Scrap falls against the tower of a model grab. Between each pair of cylinders we want a shield that keeps it off the slewing motor inside, and that the owner can take off. There are five per grab, 1,500 a year.

It mounts on the edge of a 3 mm rib. Measure from the rib's corner, 36.5 mm from the tower's axis. Above the corner the edge leans inward at 21.4° from upright and offers seating for 28 mm, with M1.6 threads 6.2 and 16 mm up. Below the corner the edge turns 38° back inward and runs on for 26 mm, 0.3 mm behind the seating line.

Cylinders and hoses leave 15 mm to each side of the rib at the corner, 8 mm at the top and 7 mm at the foot. Expect knocks, not steady load.

One fold of 38° lets a flat sheet follow both edges of the rib. The upper facet is screwed down; the lower one has the rib 0.3 mm behind it, so a knock closes the gap and then lands on steel.

I use 1 mm S355, which dents less readily than mild steel of the same thickness. It is laser-cut, folded over a 1 mm inside radius and painted by itself, since it comes off.

The shield is 26 mm wide at the fold, where there is most room. It tapers to 14 mm at the top, 36 mm up, and to 10.6 mm at the foot, 26 mm down, to pass the hoses and cylinders. Two 1.8 mm holes take the M1.6 screws. The lower facet has two more holes of that size.

CAD program (CadQuery, mm):

```python
"""Guard. The fold's axis is y; the upper facet runs up along x, seats on the rib at z = -1, and has its outside toward -z."""

import cadquery as cq

SHELL_T = 1
GUARD_FOLD = 38
GUARD_UPPER_L, GUARD_LOWER_L, GUARD_TOP_W, GUARD_W, GUARD_FOOT_W = 36, 26, 14, 26, 10.6
GUARD_SCREWS, GUARD_HOLE_AT, GUARD_HOLE_PITCH, SMALL_HOLE_D = (6.2, 16), 19, 7.4, 1.8


def folded(first, second, width, angle, radius, thickness):
    """Two flanges and their bend about y. Each flange runs out along x from the bend; width is the bend's reach along y."""
    turned = second.rotate((0, 0, 0), (0, 0, 1), 180).rotate((0, 0, 0), (0, 1, 0), angle)
    bend = (
        cq.Workplane("YZ")
        .moveTo(0, -radius - thickness / 2)
        .rect(width, thickness)
        .revolve(angle, (0, 0), (1, 0))
    )
    return first.union(bend).union(turned)


def guard_facet(length, end_w, holes):
    return (
        cq.Workplane("XY", origin=(0, 0, -2 * SHELL_T))
        .polyline([(0, -GUARD_W / 2), (length, -end_w / 2), (length, end_w / 2), (0, GUARD_W / 2)])
        .close()
        .pushPoints(holes)
        .circle(SMALL_HOLE_D / 2)
        .extrude(SHELL_T)
        .edges("|Z and >X")
        .fillet(0.6)
    )


def guard_facets():
    return (guard_facet(GUARD_UPPER_L, GUARD_TOP_W, [(on, 0) for on in GUARD_SCREWS]),
            guard_facet(GUARD_LOWER_L, GUARD_FOOT_W, [(GUARD_HOLE_AT, side * GUARD_HOLE_PITCH / 2) for side in (-1, 1)]))


result = folded(*guard_facets(), GUARD_W, GUARD_FOLD, SHELL_T, SHELL_T)
```
